On the left of a 19-inch rack, this rail carries a telescopic slide from the front post and joins a rear rail that adjusts to the rack's depth. 2,000 a year, indoors.

Datum: the post's front face, on the rack's centre line, at the unit's lower panel edge; x left, y back, z up, in mm.

- Post: M6 cage nuts at x 232.55, z 5.95 and 37.7, up to 1.6 out sideways. Panel outline to x 241.3, z 43.65.
- Slide: its back lies at x 214.5, z 6.4 to 41.7, with 4.1 holes at y 34, 162, 290 and 418, z 24.
- Rear rail: 2 thick, slides along this rail's outside and underside, above z 0. M6 studs at y 334 and 468, z 16, clamp it.

With the tray out, the rail sees 53 N·m upright, and 300 N along the slide from a sideways push. It must conduct to the rack.

The slide needs an upright web and the sideways push needs width, so the rail is an angle with a post flange: S235, 2 mm. The web stands at x 214.5 and the foot turns inwards to x 186, under the slide with 2.4 mm clear. The underside is at z 2, which leaves room for the rear rail.

The full section has a modulus of about 810 mm³, so 53 N·m gives 65 MPa. The weakest place is the neck at the post, where only 35 mm of the web's height is left: 2 x 35² / 6 = 408 mm³, so the whole moment there would give 130 MPa, against a yield of 235 MPa. The sideways case is harder and is to be tested.

The rear rail must pass over the outside, so the slide's rivets are countersunk flush, 6.5 mm across. The studs are clinched in. All these holes are finished in one jig after laser cutting, because they set the slide's line. The post slots are 10 x 7 mm and take up the rack's error in width.

The flange's bend starts 5 mm above the underside, clear of the foot's bend. The foot is notched at its front inner corner. Zinc plating without paint keeps the joints conductive.

The part in CadQuery (millimetres):

```python
"""Left front rail. Here x runs to the right, so that this rail lies at negative x."""

import cadquery as cq

PANEL_W = 482.6
PANEL_H = 43.65
POST_X = 465.1 / 2
RAIL_HOLES = (5.95, 37.7)  # the outer holes of a unit, from a panel's lower edge
RACK_SLOT = (10, 7)  # for M6 screws in the rack's cage nuts; takes up the rack's tolerance in width
THICK = 2
EDGE_R = 2
SLIDE_X = 214.5
SLIDE_Z = 24
SLIDE_HOLE = 4.1
SLIDE_SINK = 6.5
OUTER_RIVET_YS = (36, 164, 292, 420)
POST_Y = THICK
RAIL_L = 478
RAIL_H = 42
RAIL_START = 6
RAIL_FOOT_X = 186
FLANGE_X = 223
FOOT_NOTCH = (20, 24)
STUD_D = 6
STUD_YS = (336, 470)
STUD_Z = 16


def rail_angle(x, z, length):
    """Angle with its web's inner face at x and its underside at z, from its post at y = 0. Face: EIA-310 post."""
    mid = THICK / 2
    neck = z + 2 * THICK + mid
    web = (
        cq.Workplane("XZ", origin=(0, length, 0))
        .moveTo(x, RAIL_H)
        .lineTo(x, z + 2 * THICK)
        .tangentArcPoint((x - THICK, z + THICK), relative=False)
        .lineTo(RAIL_FOOT_X, z + THICK)
        .lineTo(RAIL_FOOT_X, z)
        .lineTo(x - THICK, z)
        .tangentArcPoint((x + THICK, z + 2 * THICK), relative=False)
        .lineTo(x + THICK, RAIL_H)
        .close()
        .extrude(length - RAIL_START)
    )
    flange = (
        cq.Workplane("XY", origin=(0, 0, neck))
        .moveTo(x, RAIL_START)
        .lineTo(x, THICK)
        .tangentArcPoint((x + 2 * THICK, -THICK), relative=False)
        .lineTo(FLANGE_X, -THICK)
        .lineTo(FLANGE_X, 0)
        .lineTo(x + 2 * THICK, 0)
        .tangentArcPoint((x + THICK, THICK), relative=False)
        .lineTo(x + THICK, RAIL_START)
        .close()
        .extrude(RAIL_H - neck)
    )
    slots = (
        cq.Workplane("XZ")
        .pushPoints([(POST_X, hole) for hole in RAIL_HOLES])
        .slot2D(*RACK_SLOT)
        .extrude(THICK)
    )
    face = (
        cq.Workplane("XZ")
        .moveTo((FLANGE_X + PANEL_W / 2) / 2, PANEL_H / 2)
        .rect(PANEL_W / 2 - FLANGE_X, PANEL_H)
        .extrude(THICK)
        .edges("|Y")
        .fillet(mid)
        .cut(slots)
    )
    return web.union(flange).union(face)


def make_front_rail_right():
    notch = (
        cq.Workplane("XY")
        .moveTo(RAIL_FOOT_X, 0)
        .rect(*[2 * size for size in FOOT_NOTCH])
        .extrude(2 * THICK)
        .edges("|Z")
        .fillet(EDGE_R)
    )
    # The slide's rivets lie flush, so that the rear rail passes over them
    return (
        rail_angle(SLIDE_X, THICK, RAIL_L)
        .cut(notch)
        .copyWorkplane(cq.Workplane("YZ", origin=(SLIDE_X + THICK, 0, 0)))
        .pushPoints([(y - POST_Y, STUD_Z) for y in STUD_YS])
        .hole(STUD_D)
        .pushPoints([(y - POST_Y, SLIDE_Z) for y in OUTER_RIVET_YS])
        .cskHole(SLIDE_HOLE, SLIDE_SINK, 90)
    )


result = make_front_rail_right().mirror("YZ")
```
